- 10 million a year, for a single-use lab column that is spun, opened and shut by gloved hands.
- Job: close the column's mouth liquid-tight and never part from the column. Opens 180°. Thumb force 15 N or less to open, 30 N or less to shut.
- Datum: the mouth's top face, on the axis. Mouth diameters: 9.2 at the face, 8.75 at 0.5 deep, 8.52 at 2.0 (a lip), 8.6 at 2.4, nearly straight to 2.9.
- The flange round the mouth is 12.8 across.
- A flexible strip, 3.8 wide and 0.4 thick, comes off the column, which is moulded in clear polypropylene. It ends 10.1 from the axis with its outer face 0.9 below the datum; this part carries on from there.
- Users write a sample number on it.
- Touches ethanol, guanidine salts and water up to 70 °C.

Any joint to the strip could fail, so the lid is the far end of the column's own injection shot, in the same PP, moulded lying open. The strip continues as a loop 1.8 mm across. Its outer skin stretches about 29% when folded, which PP survives as a permanent set. Toward the plate it thickens to 0.6 mm.

The hollow plug has an 8.45 mm neck that clears the lip. Its 8.68 mm bead sits 2.5 mm deep, so it snaps under the lip and seals in the 8.6 bore with 0.08 mm of interference. The wall thins from 0.6 to 0.5 mm at the tip to let the bead give.

The plate is 1.2 mm thick and lands on the flange. Its tab reaches 9.2 mm from the axis, 2.8 past the flange, for the thumb. A dish 0.1 mm deep takes the writing.

The bead's size is set by the thumb. For an 8.7 mm bead and the brief's 8.52 lip I estimate 12 to 21 N to open and 19 to 34 N to shut, so both limits are exceeded if friction is high. With the bead at 8.68 mm, I ask the column's designer to open the mouth's lip to 8.56 before the mould is cut. Together they cut the squeeze at the lip from 0.18 to 0.12 mm and the forces by a third, to about 8 to 14 N to open and 13 to 23 N to shut. The lip's change is needed: at 8.52 this bead would still take up to about 19 N to open, and an 8.64 mm bead, which would open easily enough there, would have only 0.04 mm left to seal with.

The part in FreeCAD (millimetres):

```python
"""Cap. The cap with the strap's upper leg and loop, which are one moulding with the column. With shut = False the strap lies flat, as moulded.

The mouth's top face, the brief's datum, is at z = TOP_Z = 30.1; z = 0 is the column's lower end. The plug points down.
"""

import math
import FreeCAD as App
import Part
from FreeCAD import Vector

LEAD_IN = 0.5  # depth of the lead-in at the column's mouth
EDGE_R = 0.15
COLLAR_D = 10.8  # the column just under its flange; the strap's root starts at this diameter
FLANGE_D = 12.8
TOP_Z = 30.1
MOUTH_D = 8.6
LIP_DEPTH = 2
CAP_T = 1.2
TAB_REACH, TAB_R = 9.2, 4.4
DISH_D, DISH_DEPTH = 8.6, 0.1
PLUG_L = 2.8
PLUG_D = 8.45  # at the neck, which clears the lip
PLUG_WALL, PLUG_TIP_WALL = 0.6, 0.5  # thinner at the tip, so that the bead gives to a thumb
BEAD_D, BEAD_DEPTH, BEAD_W = MOUTH_D + 0.08, 2.5, 0.2  # seals by its interference; sized for a lip of 8.56 in the mouth
STRAP_W, STRAP_T, STRAP_REACH, LOOP_D = 3.8, 0.4, 11, 1.8
ROOT_T, ROOT_L = 0.6, 3.2  # the strap thickens toward both ends
STRAP_Z = TOP_Z - LOOP_D / 2  # underside of the lower leg
LOOP_X = STRAP_REACH - LOOP_D / 2
LOOP_L = math.pi * (LOOP_D - STRAP_T) / 2  # the loop, laid flat


def make_leg(length):
    """The strap's lower leg, from inside the flange out to x = length. The upper leg is its mirror image."""
    root_x = FLANGE_D / 2
    points = [(COLLAR_D / 2, 0), (length, 0), (length, STRAP_T), (root_x + ROOT_L, STRAP_T),
              (root_x, ROOT_T), (COLLAR_D / 2, ROOT_T), (COLLAR_D / 2, 0)]
    profile = Part.makePolygon([Vector(x, -STRAP_W / 2, STRAP_Z + z) for x, z in points])
    return Part.Face(profile).extrude(Vector(0, STRAP_W, 0))


shut = True

bead_z, tip_z = TOP_Z - BEAD_DEPTH, TOP_Z - PLUG_L
tab_x = TAB_R - TAB_REACH
flank = math.acos((FLANGE_D / 2 - TAB_R) / tab_x)
up = Vector(0, 0, 1)

# Plate with its thumb tab and a shallow dish to write in
back = Part.ArcOfCircle(Part.Circle(Vector(0, 0, TOP_Z), up, FLANGE_D / 2), -flank, flank)
tab = Part.ArcOfCircle(Part.Circle(Vector(tab_x, 0, TOP_Z), up, TAB_R), flank, 2 * math.pi - flank)
outline = Part.Wire([
    back.toShape(),
    Part.LineSegment(back.EndPoint, tab.StartPoint).toShape(),
    tab.toShape(),
    Part.LineSegment(tab.EndPoint, back.StartPoint).toShape(),
])
plate = Part.Face(outline).extrude(Vector(0, 0, CAP_T))
plate = plate.makeFillet(EDGE_R, [e for e in plate.Edges if e.BoundBox.ZLength < EDGE_R])
plate = plate.cut(Part.makeCone(DISH_D / 2 - 4 * DISH_DEPTH, DISH_D / 2, DISH_DEPTH,
                                Vector(0, 0, TOP_Z + CAP_T - DISH_DEPTH)))

# Hollow plug: lead-in, sealing bead, neck, and a root that flares within the mouth's lead-in
points = [
    (PLUG_D / 2 - PLUG_WALL, TOP_Z), (PLUG_D / 2 - PLUG_TIP_WALL, tip_z), (PLUG_D / 2, tip_z),
    (BEAD_D / 2, bead_z - BEAD_W / 2), (BEAD_D / 2, bead_z + BEAD_W / 2), (PLUG_D / 2, TOP_Z - LIP_DEPTH),
    (PLUG_D / 2, TOP_Z - LEAD_IN), (BEAD_D / 2, TOP_Z), (PLUG_D / 2 - PLUG_WALL, TOP_Z)]
profile = Part.makePolygon([Vector(r, 0, z) for r, z in points])
plug = Part.Face(profile).revolve(Vector(0, 0, 0), up, 360)

# Strap
leg = make_leg(LOOP_X if shut else LOOP_X + LOOP_L).mirror(Vector(0, 0, TOP_Z), up)
parts = [plug, leg]
if shut:
    centre = Vector(LOOP_X, -STRAP_W / 2, TOP_Z)
    outer_r, inner_r = LOOP_D / 2, LOOP_D / 2 - STRAP_T
    outer = Part.Arc(centre + Vector(0, 0, outer_r), centre + Vector(outer_r, 0, 0), centre - Vector(0, 0, outer_r))
    inner = Part.Arc(centre - Vector(0, 0, inner_r), centre + Vector(inner_r, 0, 0), centre + Vector(0, 0, inner_r))
    profile = Part.Wire([
        outer.toShape(),
        Part.LineSegment(centre - Vector(0, 0, outer_r), centre - Vector(0, 0, inner_r)).toShape(),
        inner.toShape(),
        Part.LineSegment(centre + Vector(0, 0, inner_r), centre + Vector(0, 0, outer_r)).toShape(),
    ])
    parts.append(Part.Face(profile).extrude(Vector(0, STRAP_W, 0)))

result = plate.multiFuse(parts).removeSplitter()
Part.show(result)
```
